What's wanted is the small hand screw that clamps a pencil in a divider's sleeve.

The sleeve is a steel tube, 11 mm outside, 8.2 mm bore and 10 mm long. One wall, 1.4 mm thick, is tapped M3 x 0.5 square to the bore. Pencils are 7 to 8 mm across and rest against the wall opposite. Each must be gripped before the head reaches the sleeve, with about 150 N from 0.1 N m of finger torque. The tip may dent the wood but shouldn't cut it.

Backed out, it must leave the bore clear while still held in the thread. Run in with no pencil fitted, it should stop by itself before it touches the far wall. The head should not overhang the ends of the sleeve. Hands are often damp. 8,000 a year.

Reach sets the length. A 7 mm pencil leaves 1.2 mm of the bore free, so the tip must travel 1.4 + 1.2 = 2.6 mm from the sleeve's outside. The shank is 5 mm long, which keeps the head 2.4 mm off the sleeve even then.

The top 1.1 mm of the shank is plain. With no pencil in, the screw stops where the thread ends, with its tip 2.5 mm into the bore and 5.7 mm from the far wall.

The tip is flat and chamfered to 2.3 mm across, so it dents the pencil without cutting. At 0.1 N m the screw presses with about 0.1 / (0.2 x 0.003) = 167 N.

The head is 7 mm across and 3 mm high, inside the sleeve's 10 mm length, with a diamond knurl for damp fingers. It is turned from free-cutting 11SMnPb30 and zinc plated.

CAD program (FreeCAD, mm):

```python
"""Pencil screw."""

import FreeCAD as App
import Part
from FreeCAD import Vector

KNURL_DEPTH, KNURL_EDGE = 0.3, 0.4
CLAMP_HEAD_D, CLAMP_HEAD_H, CLAMP_TEETH, DIAMOND_ANGLE = 7, 3, 28, 30
CLAMP_D, CLAMP_PITCH, CLAMP_L = 3, 0.5, 5  # M3

ORIGIN, X_AXIS, Z_AXIS = Vector(0, 0, 0), Vector(1, 0, 0), Vector(0, 0, 1)


def thread_root(d, pitch):
    """The diameter of a screw's tip: just under the thread's core."""
    return d - 1.4 * pitch


def screw_shank(d, pitch, length):
    """A shank below Z = 0, with a chamfered tip."""
    shank = Part.makeCylinder(d / 2, length, Vector(0, 0, -length))
    tip = [e for e in shank.Edges if e.CenterOfMass.z < -length + 0.001]
    return shank.makeChamfer((d - thread_root(d, pitch)) / 2, tip)


part = Part.makeCylinder(CLAMP_HEAD_D / 2, CLAMP_HEAD_H)
rims = [e for e in part.Edges if isinstance(e.Curve, Part.Circle)]
part = part.makeChamfer(KNURL_EDGE, rims)
# a quarter tooth of turn keeps the cylinder's seam in the grooves
part = part.rotated(ORIGIN, Z_AXIS, 360 / CLAMP_TEETH / 4)

for lean in (DIAMOND_ANGLE, -DIAMOND_ANGLE):  # diamond knurl
    profile = Part.makePolygon(
        [
            Vector(KNURL_DEPTH, 0, -CLAMP_HEAD_H),
            Vector(0, KNURL_DEPTH, -CLAMP_HEAD_H),
            Vector(-KNURL_DEPTH, 0, -CLAMP_HEAD_H),
            Vector(0, -KNURL_DEPTH, -CLAMP_HEAD_H),
            Vector(KNURL_DEPTH, 0, -CLAMP_HEAD_H),
        ]
    )
    groove = (
        Part.Face(profile)
        .extrude(Vector(0, 0, 2 * CLAMP_HEAD_H))
        .rotated(ORIGIN, X_AXIS, lean)
        .translated(Vector(CLAMP_HEAD_D / 2, 0, CLAMP_HEAD_H / 2))
    )
    grooves = [
        groove.rotated(ORIGIN, Z_AXIS, i * 360 / CLAMP_TEETH)
        for i in range(CLAMP_TEETH)
    ]
    part = part.cut(grooves)

result = part.fuse(screw_shank(CLAMP_D, CLAMP_PITCH, CLAMP_L)).removeSplitter()
Part.show(result)
```
